Design the side frame of a humanoid robot's chest. Each robot has a left and a right one, 40 a year in all. Positions are from the waist joint: y back, z up. The inner face is 63 mm from the middle.

- Waist fork: butts on the inner face at y = -14 to 14, z = 32 to 56.
- Back plate: y = 76 to 86, z = 219 to 311.
- Neck deck: y = -4 to 32, z = 327.5 to 335.5.
- Shoulder drive: outside, 69 mm from the middle. Axis at y = 36, z = 282; 60 mm pilot, 14 mm long; six M3 bolts on a 67 mm circle. The tips of two M3 tie screws end at its seating face on the same circle, at y = 2.5 and 69.5, z = 282, and need room.
- Battery, 5 kg: slides in between the sides from the front and is fixed to the left one at y = -28 and 20, z = 100 and 195. Its two wings lie outside the sides, 3 mm off them, at y = -40 to 62, z = 108 to 232, and join it in front of y = -40. The left wing has a 9 mm hole over each of the two upper screws, for its head and the key.
- Gantry: a 10 mm shackle pin at y = 140, z = 272, behind the back cover.
- Loads: 57 N·m peak at the shoulder; 55 kg hanging on the two sides.

The inner and outer neighbours leave 6 mm, so the part is a 6 mm plate, milled from 7075-T6. All its holes go straight through. The same plate then fits left and right, and we program and stock one part.

The shoulder drive's tail centres in a 60 mm bore, and its six M3 bolts thread 5 mm into the plate. Both edges of the bore have a 0.4 mm chamfer, which leaves 5.2 mm to centre the tail. The tail enters from outside on either side, and the plate's outer face on the left is its inner one on the right: with a single chamfer, one of the two drives would meet a sharp edge. Fork, back plate and neck deck are each located by two dowels and held by screws from outside, M5 at the fork and M4 elsewhere. The battery's four holes are in both plates, though only the left ones are used.

An arm reaches out behind to a 14 mm lifting eye with 7 mm of metal round it. Half the robot is 270 N, and 270 / (2 × 7 × 6) = 3.2 MPa, so the eye needs no thickening.

Three windows take out weight where nothing is fastened.

The model, in build123d:

```python
"""Torso side."""

import math
from collections import namedtuple
from build123d import *

SHOULDER_X, SHOULDER_Y, SHOULDER_Z = 193, 36, 282  # from the waist
NECK_Z = 423
FAR = 500  # beyond any link
X, Y, Z = Vector(1, 0, 0), Vector(0, 1, 0), Vector(0, 0, 1)
FRONT_VIEW = Plane(origin=(0, 0, 0), x_dir=X, z_dir=-Y)  # outlines in x and z
SIDE_VIEW = Plane.YZ  # outlines in y and z


def rounded(*corners):
    """A polygon through corners (u, v) or (u, v, radius)."""
    ends = []
    for a, b, c in zip(corners[-1:] + corners[:-1], corners, corners[1:] + corners[:1]):
        tip, r = Vector(*b[:2]), b[2] if len(b) > 2 else 0
        back, on = (Vector(*a[:2]) - tip).normalized(), (Vector(*c[:2]) - tip).normalized()
        half = math.radians(back.get_angle(on)) / 2
        leg = r / math.tan(half)
        ends.append((tip + back * leg, r and tip + (back + on).normalized() * (r / math.sin(half) - r), tip + on * leg))
    edges = []
    for (first, middle, last), following in zip(ends, ends[1:] + ends[:1]):
        if isinstance(middle, Vector):
            edges.append(Edge.make_three_point_arc(first, middle, last))
        if (following[0] - last).length > 1e-6:
            edges.append(Edge.make_line(last, following[0]))
    return Face(Wire(edges))


def oblong(u0, u1, v0, v1, r=0):
    return rounded((u0, v0, r), (u1, v0, r), (u1, v1, r), (u0, v1, r))


def disc(u, v, r):
    return Pos(u, v) * Face(Wire.make_circle(r))


def slab(view, face, low=-FAR, high=FAR):
    """An outline of one view, drawn out from low to high along the axis that the view hides."""
    way = Y if view is FRONT_VIEW else view.z_dir
    return Solid.extrude(Pos(way * low) * (view * face), way * (high - low))


def seat(at, z, x=None):
    """A place whose z axis points along z."""
    return Location(Plane(origin=at, z_dir=z, x_dir=x or (Y if abs(Vector(z).X) > 0.9 else X)))


def point(place, at=(0, 0, 0)):
    return (place * Pos(at)).position


def way(place, along):
    return point(place, along) - place.position


def circle_of(d, count, first=0):
    return [Vector(d / 2, 0, 0).rotate(Axis.Z, first + 360 * k / count) for k in range(count)]


PITCH = {2: 0.4, 2.5: 0.45, 3: 0.5, 4: 0.7, 5: 0.8, 6: 1.0, 8: 1.25}
CLEARANCE = {2: 2.4, 2.5: 2.9, 3: 3.4, 4: 4.5, 5: 5.5, 6: 6.6}
DRILL_POINT, LEAD_IN = 0.3, 0.4  # of the diameter, for 118 degrees; chamfer of seats and turned edges
Bore = namedtuple("Bore", "kind at along d depth blind", defaults=[False])  # kind: drill, tap, ream, seat (bored) or sink (a counterbore)


def has_lead_in(bore):
    return bore.kind in ("ream", "seat") and bore.d >= 10 or bore.kind == "ream" and bore.blind


def bore_tool(bore):
    """What a hole takes away. A blind one ends in the drill's point, three pitches under a thread."""
    r, deep = bore.d / 2, bore.depth
    mouth = [(r + LEAD_IN, 0), (r, LEAD_IN)] if has_lead_in(bore) else [(r, 0)]
    if not bore.blind:
        end = [(0, deep)]
    elif bore.kind == "tap":
        core, floor = r - PITCH[bore.d] / 2, deep + 3 * PITCH[bore.d]
        end = [(core, deep), (core, floor), (0, floor + 2 * core * DRILL_POINT)]
    else:
        end = [(r - 0.1, deep), (r - 0.1, deep + 0.6), (0, deep + 0.6 + 2 * (r - 0.1) * DRILL_POINT)]
    return seat(bore.at, bore.along) * Solid.revolve(FRONT_VIEW * rounded((0, 0), *mouth, (r, deep), *end), 360, Axis.Z)


def bored(bores):
    return [bore_tool(b) for b in bores]


DOWEL_PLAY = 0.07  # in the piece that goes over a pair of dowels
FRAME_DOWEL = (4, 12)
Core = namedtuple("Core", "name tube liner bore front rear shoulder rotor_bearing tube_bearing washer clip land brake_hub rings board_bore cable_hole")
NARROW = Core("", tube=8, liner=(6.4, 6.9), bore=9, front=(14, 13), rear=(14.5, 13.5), shoulder=16.4, rotor_bearing=(15, 21, 4), tube_bearing=(8, 12, 3.5),
              washer=(17.6, 20.8, 0.25, 3), clip=(1, 13.4, 1.1, 2.1, 3.5), land=1, brake_hub=17.2, rings=(19, 13), board_bore=9.5, cable_hole=26)
WIDE = Core("Leg", tube=15, liner=(13.4, 13.9), bore=16, front=(22, 20.5), rear=(24.5, 23.5), shoulder=26.6, rotor_bearing=(25, 32, 4), tube_bearing=(15, 21, 4),
            washer=(28.4, 31.8, 0.25, 4), clip=(1.2, 21, 1.3, 2.8, 4.2), land=1.8, brake_hub=27.6, rings=(29, 21.2), board_bore=16.5, cable_hole=48)
SEAT_PLAY = 0.02  # the ball bearings' outer rings slide in, and all but the rear rotor bearing's are bonded
WAVE_ROOM = 0.6  # the wave washer's fitted height, of 1.5 free
LIP = 0.6
BRAKE_L, BOARD_T = 8.5, 1.6
SOCKET_ROOM = 1
Connector = namedtuple("Connector", "name kind socket nose grip")
LEG_BUS, SMALL_PLUG, ARM_PLUG = (Connector(name, f"Molex Pico-Lock 2.00 header with latching crimp housing, {poles} poles of 5 A", (7.7, 2 * poles + 4, 2), (6, 2 * poles + 1.6, 1.2), (2, 2 * poles + 1.6, 1.8))
                                 for name, poles in (("Leg bus", 2), ("Small driver", 4), ("Arm driver", 6)))
OUTWARD = 180


class Module:
    """The sizes of one joint module."""

    def __init__(self, name, **sizes):
        self.name = name
        self.core, self.bearing, self.standoff, self.reducer_l, self.teeth_w, self.motor = (sizes[key] for key in ("core", "bearing", "standoff", "reducer_l", "teeth_w", "motor"))
        self.tail, self.tie, self.pcd, self.bolt, self.bolts, self.headroom = (sizes[key] for key in ("tail", "tie", "pcd", "bolt", "bolts", "headroom"))
        self.hub_pcd, self.hub_bolts, self.board_pcd, self.brake_d, self.sockets = (sizes[key] for key in ("hub_pcd", "hub_bolts", "board_pcd", "brake_d", "sockets"))
        self.bearing_z = 4
        self.bearing_end = self.bearing_z + self.bearing[2]
        self.reducer_z = self.bearing_end + self.standoff
        self.reducer_end = self.reducer_z + self.reducer_l
        self.ring_z = self.reducer_end - self.teeth_w
        self.input_z = self.reducer_end - self.teeth_w + 0.5
        self.wall_z = self.reducer_end + 0.5
        self.journal_z = self.wall_z + LIP
        self.rotor_seat, self.rotor_width = self.core.rotor_bearing[1] + SEAT_PLAY, self.core.rotor_bearing[2]
        self.groove = (self.input_z - self.core.clip[2], self.input_z)
        self.shaft_z = self.groove[0] - self.core.land
        self.winding_z = self.wall_z + self.rotor_width + 1
        self.stator_d, self.stack, self.winding_l, self.gap_d, self.rotor_bore = self.motor
        self.stack_z = self.winding_z + (self.winding_l - self.stack) / 2
        self.plate_z = self.winding_z + self.winding_l + 1
        self.brake_z = self.plate_z + 3
        self.rear_z = self.brake_z - LIP - WAVE_ROOM - self.rotor_width
        self.back = self.brake_z + 3.5  # the face that sits on its link
        self.shoulder = self.back - self.tie  # the face under the bolts' heads
        self.board_z = self.brake_z + BRAKE_L + 3
        self.shaft_end, self.board_top = self.board_z - 0.7, self.board_z + BOARD_T
        self.length = self.board_top + self.headroom + 1.2
        self.flange_d = self.bearing[0] + 4
        self.seal_d = self.flange_d + 7
        self.bolt_places = circle_of(self.pcd, self.bolts, 180 / self.bolts)
        self.tie_d, self.tie_places = min(self.bolt, 3), circle_of(self.pcd, 2)
        self.hub_places = circle_of(self.hub_pcd, self.hub_bolts, 180 / self.hub_bolts)
        self.dowel_places = circle_of(self.hub_pcd, 2)
        self.board_places = circle_of(self.board_pcd, 2, 90)
        self.slot = self.core.cable_hole if self.core is WIDE else self.sockets[0][0].socket[1] + 2 * SOCKET_ROOM
        self.lead_place = Vector(1.5 - self.brake_d / 2, 0, 0)


SHOULDER = Module("Shoulder", core=NARROW, od=76, ring_d=73, pcd=67, bolt=3, bolts=6, tie=50, nose=60, tail=60, bearing=(30, 55, 10), rollers=42.1, standoff=0, spacer_d=58,
                  cup=50.8, cup_bore=16, reducer_l=14, teeth_w=6, ratio=100, motor=(60, 10, 19, 43, 33), brake_d=48, board_pcd=36, board_d=45, headroom=3.2,
                  hub_pcd=23, hub_bolt=4, hub_bolts=6, dowel=(3, 24, 5), spigot=14, wires=(3, 1.3), sockets=((ARM_PLUG, 20, 0, OUTWARD),),
                  rated=28, peak=57, speed=180, motor_nm=0.5, brake_nm=0.6, driver="Arm driver", grams=(72, 48, 75, 30, 55, 140, 54, 80, 12))
SMALL = Module("Small", core=NARROW, od=54, ring_d=51, pcd=45, bolt=2.5, bolts=4, tie=40, nose=40, tail=40, bearing=(20, 36, 8), rollers=27.7, standoff=0, spacer_d=39.2,
               cup=35.6, cup_bore=11, reducer_l=11, teeth_w=4.5, ratio=100, motor=(40, 8, 15, 25.5, 17), brake_d=34, board_pcd=28, board_d=36, headroom=3.2,
               hub_pcd=15, hub_bolt=2.5, hub_bolts=4, dowel=(2.5, 20, 4), spigot=10, wires=(2.4, 1.1), sockets=((SMALL_PLUG, 15.5, 0, OUTWARD),),
               rated=5.4, peak=19, speed=300, motor_nm=0.1, brake_nm=0.15, driver="Small driver", grams=(24, 16, 28, 13, 20, 61, 22, 42, 5))


def through(places, kind, d, z0, z1):
    return [Bore(kind, p + Z * z0, Z if z1 > z0 else -Z, d, abs(z1 - z0)) for p in places]


def moved_bores(place, bores):
    return [b._replace(at=point(place, b.at), along=way(place, b.along)) for b in bores]


def mount_bores(m, place, t):
    """In a link of thickness t that carries the module: the cover's pilot, the bolts' threads, and room for the ties' tips."""
    z0, z1 = m.back, m.back + t
    return moved_bores(place, through([Vector()], "seat", m.tail, z0, z1) + through(m.bolt_places, "tap", m.bolt, z0, z1) + through(m.tie_places, "drill", CLEARANCE[m.tie_d], z0, z1))


def dowel_holes(places, along, t):
    """In the piece that goes over them."""
    return [Bore("ream", Vector(p), along, FRAME_DOWEL[0] + DOWEL_PLAY, t) for p in places]


SHOULDER_PITCH_AT = seat((-64, 0, 0), -X)
NECK_YAW_AT = seat((0, 0, -36.5), -Z, Y)


def milled(solids, windows, bores):
    with BuildPart() as piece:
        add(solids)
        if windows:
            add(windows, mode=Mode.SUBTRACT)
        add(bored(bores), mode=Mode.SUBTRACT)
    return piece.part


SIDE_PLATE = (SHOULDER_X + SHOULDER_PITCH_AT.position.X - SHOULDER.back - 6, SHOULDER_X + SHOULDER_PITCH_AT.position.X - SHOULDER.back)
BEAM_Z, BACK_PLATE_Y = (32, 56), (76, 86)
NECK_DECK = (NECK_Z + NECK_YAW_AT.position.Z - SMALL.back - 8, NECK_Z + NECK_YAW_AT.position.Z - SMALL.back)
BEAM_SCREWS = [(y, z) for y in (-8, 8) for z in (38.5, 49.5)]
BACK_SCREWS = [(sum(BACK_PLATE_Y) / 2, z) for z in (226, 250, 280, 304)]
NECK_SCREWS = [(y, sum(NECK_DECK) / 2) for y in (2, 26)]
BEAM_DOWELS, BACK_DOWELS, NECK_DOWELS = [(0, z) for z in (36.5, 51.5)], [(sum(BACK_PLATE_Y) / 2, z) for z in (238, 292)], [(y, sum(NECK_DECK) / 2) for y in (9.5, 18.5)]
BATTERY_SCREWS = [(y, z) for y in (-28, 20) for z in (100, 195)]
HOIST_EYE, HOIST_R, HOIST_HOLE = (140, 272), 14, 14  # the sides reach out of the back, for a gantry's two slings


def side_dowels(spots, s):
    return [(s * SIDE_PLATE[0], y, z) for y, z in spots]


def torso_side():
    """Drawn on the left; the right one is the same plate."""
    (y, z), r, rear = HOIST_EYE, HOIST_R, BACK_PLATE_Y[1]
    eye_arm = [(rear, z - r - 14, 10), (rear + 24, z - r, 20), (y + r, z - r, r), (y + r, z + r, r), (rear + 24, z + r, 20), (rear, z + r + 14, 10)]
    outline = rounded((-15, BEAM_Z[0], 2), (15, BEAM_Z[0], 2), (30, 80, 20), (32, 180, 30), (66, 216, 8), (rear, 216, 3), *eye_arm, (rear, 312, 10), (40, NECK_DECK[1], 6),
                      (-6, NECK_DECK[1], 4), (-8, 250, 30), (-38, 208, 15), (-38, 88, 15))
    windows = [oblong(-20, 12, 108, 186, 10), oblong(-14, 14, 62, 92, 10), oblong(0, 50, 208, 234, 10), disc(y, z, HOIST_HOLE / 2)]
    bores = mount_bores(SHOULDER, Pos(SHOULDER_X, SHOULDER_Y, SHOULDER_Z) * SHOULDER_PITCH_AT, 6)
    bores += [Bore("drill", Vector(SIDE_PLATE[1], y, z), -X, CLEARANCE[d], 6) for d, spots in ((5, BEAM_SCREWS), (4, BACK_SCREWS + NECK_SCREWS + BATTERY_SCREWS)) for y, z in spots]
    bores += dowel_holes(side_dowels(BEAM_DOWELS + BACK_DOWELS + NECK_DOWELS, 1), X, 6)
    # The shoulder bore's second chamfer: this face is the outer one on the right, where the drive's tail enters
    r, inner_face = SHOULDER.tail / 2, Plane(origin=(SIDE_PLATE[0], SHOULDER_Y, SHOULDER_Z), z_dir=X)
    lead_in = Solid.make_cone(r + LEAD_IN, r - LEAD_IN, 2 * LEAD_IN, inner_face)
    return [slab(SIDE_VIEW, outline, *SIDE_PLATE)], [slab(SIDE_VIEW, w) for w in windows] + [lead_in], bores


result = milled(*torso_side())
```
